Each side of an electrically heated vacuum chamber needs an insulating wall. One design should serve left and right; we need 1,200 a year. Take x and heights from the chamber axis, y back from the cabinet's front.

Three steel hoops surround the chamber, 243 mm square:
- y 35.2 to 38.2, with ears out to x 131.5
- y 122 to 126 and y 210 to 214, with legs out to x 140.

The legs have ledges 147 mm below the axis, reaching x 151, on which the wall stands. A top slab lies across the hoops at height 121.5. A removable rear plug, 244 mm wide, ends at y 372.5 and fits between the two walls. Front insulation ends at y 35.2.

Heater clamps reach x 118.5, and the case's inside is at x 163.8. The hot side reaches 250 °C. Expect about 75 °C on the outer face. The wall bears only its own weight.

At 250 °C the wall needs a material that neither melts nor burns, and it must stand on two narrow ledges without sagging. Ceramic fibre board does both, and it can be sawn and routed.

The slab is 268.5 mm high, 337 mm long and 30 mm thick. Taking 0.07 W/mK, it loses 0.07 x 0.0905 x 175 / 0.03 = 37 W. At 20 mm, only 1.5 mm of board would remain behind the grooves. Its inner face lies at x 122, which clears the heater clamps by 3.5 mm, and 11.8 mm of air remains to the case.

Three routed grooves, 6 mm wide and 18.5 mm deep, let the slab close over hoops and legs. The legs enter 18 mm, so 0.5 mm is left at the bottom. The front groove is open at the slab's end, where the first hoop stands. Behind each groove 11.5 mm of board remains, and at the two legs this part rests on the ledges. The grooves run the full height, so the same piece fits either side.

The model, in build123d:

```python
"""Side insulation, lying on its outer face.

x runs along the wall's height, from its middle; y runs back from its front end,
which stands 35.5 behind the cabinet's front; z runs in toward the chamber.
"""

from build123d import *

HEIGHT = 362
SUPPORT_Y = (122, 210)
SUPPORT_T = 4
HOOP = 243
LEG_W = 18
LEDGE = 147
SIDE_SLAB = 30
SLAB_Y = 35.5
SLAB_L = 337
GROOVE_W = 6
GROOVE_DEPTH = LEG_W + 0.5
GROOVES = [GROOVE_W / 2, *[y + SUPPORT_T / 2 - SLAB_Y for y in SUPPORT_Y]]
DOWN = (Align.CENTER, Align.CENTER, Align.MAX)
CUT = Mode.SUBTRACT


def make_slab(width, length, height, holes=(), d=0):
    with BuildPart() as slab:
        Box(width, length, height, align=(Align.CENTER, Align.MIN, Align.MIN))
        for x, y in holes:
            with Locations((x, y - SLAB_Y)):
                Hole(d / 2)
    return slab.part


with BuildPart() as slab:
    add(make_slab(LEDGE + HOOP / 2, SLAB_L, SIDE_SLAB))
    with Locations(*[(0, y, SIDE_SLAB) for y in GROOVES]):
        Box(HEIGHT, GROOVE_W, GROOVE_DEPTH, align=DOWN, mode=CUT)

result = slab.part
```
